A toy robot's flywheel is stopped by hand: a lever bends a sprung arm down until this part rubs on the spinning steel. Heights are from the arm's underside.

- The arm is 2.5 mm thick and has a through hole, 2.7 mm along the flywheel's radius and 2.1 mm across it, centred 21 mm from the spin axis.
- The steel's flat top face lies 4.5 mm below, and is free from 17 to 26 mm radius. At rest, stay 0.4 to 0.8 mm clear of it.
- Above the arm, the lever leaves room up to 4.8 mm.
- It presses with 5 N as a rule and 8.5 N at most, at up to 9,700 rpm. Each stop takes up 13 J.
- The arm bends from its root, 9.2 mm from the spin axis, and has tipped about 3° when the pad touches. A block then ends the lever's travel: with no steel in the way, the pad's outer edge would come down about 1.1 mm in all.
- A child fits it by hand from below, and can change it when worn.
- 50,000 a year, for dry indoor use.

The part must rub without grabbing and click into a hole, so I mould it in acetal, which slides well on steel and springs. The pad is a 4 mm round, 3.9 mm long, which leaves 0.6 mm to the steel. Its rubbing edge is rounded by 0.4 mm. That leaves a 3.2 mm flat, or 8 mm², so 8.5 N gives about 1.1 MPa once the whole flat bears. The arm tips about 3°, so a new pad rubs first on its outer edge, under a higher pressure, until it has worn to the slant.

The peg is 2.6 by 2 mm and fits the oblong hole with 0.05 mm a side, so the pad can't turn. A slot of 0.9 mm splits it into two prongs. Their barbs stand out 0.35 mm and catch 0.12 mm above the arm. The slot runs on 2.55 mm into the pad, which gives the prongs more length to bend, and leaves 1.35 mm of solid acetal under it. Not all of that can be used: the lever brings the pad down 1.1 mm at most, and 0.6 mm of it is the gap. So the brake presses less as the pad wears, and after about 0.5 mm it no longer reaches the steel and the pad must be changed. At 21 m/s that wear has to be tested.

The model, in build123d:

```python
"""Brake pad. Drawn from the side, with X along the flywheel's radius from the hole's middle, and Y up from the arm's underside. Its forked peg clicks in, so that a worn pad can be changed."""

from math import atan2, degrees, dist
from build123d import *

DRAFT = 0.6
CATCH = 0.12  # play under the barbs
SIDES = (-1, 1)
AXLE_Z = 18.6
CASE_TOP = 30.8
BASE_Z, BASE_HEIGHT = AXLE_Z + CASE_TOP, 11.9
WASHER_T = 2.5
WASHER_Z = BASE_Z + 2.4
CARRIER_Z = WASHER_Z + 2 * WASHER_T
BOX_Z = BASE_Z + BASE_HEIGHT
TONGUE_END = 2.5
PAD_D = 4
PAD_GAP = 0.6
PAD_PEG = (2.6, 2)
PAD_BARB = 0.35


def disc(d, *at):
    with BuildSketch() as s:
        with Locations(*at or [(0, 0)]):
            Circle(d / 2)
    return s.sketch


def stadium(a, b, width):
    with BuildSketch() as s:
        with Locations(((a[0] + b[0]) / 2, (a[1] + b[1]) / 2)):
            SlotCenterToCenter(dist(a, b), width, rotation=bearing(a, b))
    return s.sketch


def figure(*points):
    with BuildSketch() as s:
        with BuildLine():
            Polyline(*points, close=True)
        make_face()
    return s.sketch


def bearing(a, b):
    return degrees(atan2(b[1] - a[1], b[0] - a[0]))


def pad(sketch, start, end, draft=None, on=Plane.XY, mode=Mode.ADD):
    """Extrudes a sketch between two levels. It narrows toward the second by the mould's draft, unless it is under 3 mm high."""
    draft = DRAFT * (abs(end - start) > 2.9) if draft is None else draft
    prisms = [extrude(face, abs(end - start), dir=(0, 0, 1), taper=draft, mode=Mode.PRIVATE).solid() for face in sketch.faces()]
    add([on.offset(start).location * (s if s.center().Z * (end - start) > 0 else s.mirror(Plane.XY)) for s in prisms], mode=mode)


def pocket(sketch, start, end, draft=None, on=Plane.XY):
    return pad(sketch, start, end, draft, on, Mode.SUBTRACT)


length, half, catch = BOX_Z - CARRIER_Z - PAD_GAP, PAD_PEG[0] / 2, TONGUE_END + CATCH
with BuildPart() as p:
    pad(disc(PAD_D), 0, length, 0, Plane.XZ)
    fillet(p.edges().filter_by(GeomType.CIRCLE).sort_by(Axis.Y)[0], 0.4)
    for s in SIDES:
        prong = [(0, 0), (half, 0), (half, catch), (half + PAD_BARB, catch), (half + PAD_BARB, catch + 0.2), (half - 0.1, catch + 1.1), (0, catch + 1.1)]
        pad(figure(*((s * x, y) for x, y in prong)), -PAD_PEG[1] / 2, PAD_PEG[1] / 2)
    pocket(stadium((0, 1.8 - length), (0, 2 * catch), 0.9), -PAD_D / 2, PAD_D / 2, 0)

result = p.part
```
